A lead ends in this socket, which is buried in a soft moulded boot and lowered over a fixed plug.

- Plug: standard 4 mm type, pin 3.9 mm in diameter, with a sprung contact that needs a smooth bore. Standard depth is 19 mm; in use the pin enters 10 mm.
- The plug may arrive slightly off centre.
- Lead: 3.5 mm outside, with a stranded copper core under 2 mm, soldered in line at the far end.
- The boot is 8 mm in diameter, with grip grooves 0.3 mm deep and, from 5 to 7 mm behind the socket's mouth, a neck of 7.2 mm. It needs at least 1 mm of wall round the socket.
- Carry 0.5 A; salty splashes; about 5 N each time it is pulled off.
- No solder or moulding compound may get into the bore.
- 6,000 a year.

Free-cutting brass, turned from bar and gilded, gives a smooth bore and takes solder. The outside is 5.2 mm in diameter, which leaves 1.4 mm of boot round it, 1.1 mm under the grooves, 1.0 mm at the boot's neck, and 0.6 mm of brass round the bore. An outside of 5.4 mm would leave only 0.9 mm of boot at the neck, 0.1 mm too little.

The bore is drilled 3.8 mm to a depth of 20 mm, then reamed to 4.0 mm for 19 mm. The extra depth lets the reamer finish without touching bottom. A 0.4 mm chamfer at the mouth catches a plug that is off centre.

At the other end a cup, 2 mm wide and 4 mm deep, takes the copper core. With an overall length of 27 mm, more than 1 mm of solid brass remains between the two drill points. Solder therefore can't run through, and the boot can be moulded over the back without filling the bore.

The part in CadQuery (millimetres):

```python
"""Socket. A 4 mm socket, drilled and reamed, with a solder cup for the cable's core."""

import math
import cadquery as cq

PIN_L = 19
SOCKET_BORE = 4
SOCKET_PILOT = 3.8
SOCKET_D = 5.2  # leaves 1 mm of wall at the boot's neck
SOCKET_L = 27
CUP_D = 2
CUP_L = 4
DRILL_POINT = math.tan(math.radians(31))

r, pilot, cup = SOCKET_BORE / 2, SOCKET_PILOT / 2, CUP_D / 2
socket = (
    cq.Workplane("XZ")
    .polyline([
        (r + 0.4, 0),
        (SOCKET_D / 2, 0),
        (SOCKET_D / 2, SOCKET_L),
        (cup, SOCKET_L),
        (cup, SOCKET_L - CUP_L),
        (0, SOCKET_L - CUP_L - cup * DRILL_POINT),
        (0, PIN_L + 1 + pilot * DRILL_POINT),
        (pilot, PIN_L + 1),
        (pilot, PIN_L),
        (r, PIN_L),
        (r, 0.4),
    ])
    .close()
    .revolve(360, (0, 0, 0), (0, 1, 0))
)

result = socket
```
